Design the shaft that joins a model boat's rudder blade to its tiller. Heights count up from the blade's root.

The blade is plywood, 160 deep, about 10.5 thick at the shaft's axis, and takes the shaft from above. A greased brass tube of 6.1 bore guides it from 0.5 to 68.5. The tiller's hub sits on top of that tube, from 68.5 to 77.1, with an M3 set screw at 72. The blade hangs from this screw, and must not drop if it loosens slightly.

With the helm hard over, the water pushes 37 N sideways, 95 below the root, and the tiller has to pass 0.6 N m. The lower end is always under water while sailing. Forty are needed a year.

Bending decides this one. At the tube's lower mouth the moment is 37 x 95.5 = 3.5 N m. On 6 mm round bar that is 167 MPa, against about 205 for annealed 316 stainless at yield. The margin is small, but the tube's bore allows no more.

The shaft is 137 long: 60 in the blade and 77 above, ending just below the top of the tiller. Over 60 mm the side pressure on the plywood peaks near 0.8 MPa, and the glue passes the tiller's torque at under 0.2 MPa.

A flat 0.5 deep and 5 long is centred 132 from the lower end, level with the set screw. It stops 2.5 short of the top, so a shoulder remains that catches on the screw if it slackens. Bar stock sawn to length needs only 0.4 bevels turned on its ends and the flat milled.

The model, in OpenSCAD:

```openscad
/*
Rudder shaft, upright, with its lower end at z = 0, which is 60 below the blade's root.

POD_LOW, LOWER_PLATE, RUDDER_TUBE_Z, RUDDER_ROOT and TILLER_Z are heights in the boat, from the axes of its crossbeams.
*/

$fn = 96;

BEVEL = 0.4;
BEAM_D = 12;
POD_D = 8;
POD_LOW = -(BEAM_D + POD_D) / 2;  // axes of the boat's lower lengthwise tubes, which touch the crossbeams from below
LOWER_PLATE = POD_LOW + POD_D / 2;  // underside of the lower plate that holds the brass tube
SHAFT_D = 6;
SHAFT_LENGTH = 137;
SHAFT_SUNK = 60;
SHAFT_FLAT = [0.5, 5];  // flat: depth, length
RUDDER_TUBE_LENGTH = 68;
RUDDER_TUBE_BELOW = 28;
RUDDER_TUBE_Z = LOWER_PLATE - RUDDER_TUBE_BELOW;
RUDDER_ROOT = RUDDER_TUBE_Z - 0.5;
TILLER_Z = RUDDER_TUBE_Z + RUDDER_TUBE_LENGTH;
TILLER_SCREW_Z = 3.5;
SHAFT_FLAT_Z = TILLER_Z + TILLER_SCREW_Z - RUDDER_ROOT + SHAFT_SUNK;  // up the shaft

module bevelled_rod(d, length, bevel) {
    r = d / 2;
    rotate_extrude()
        polygon([
            [0, 0],
            [r - bevel, 0],
            [r, bevel],
            [r, length - bevel],
            [r - bevel, length],
            [0, length]
        ]);
}

module shaft() {
    difference() {
        bevelled_rod(SHAFT_D, SHAFT_LENGTH, BEVEL);
        translate([0, -SHAFT_D / 2, SHAFT_FLAT_Z])  // flat for the tiller's set screw; its shoulder keeps the rudder from dropping
            cube([SHAFT_D, 2 * SHAFT_FLAT[0], SHAFT_FLAT[1]], center = true);
    }
}

shaft();
```
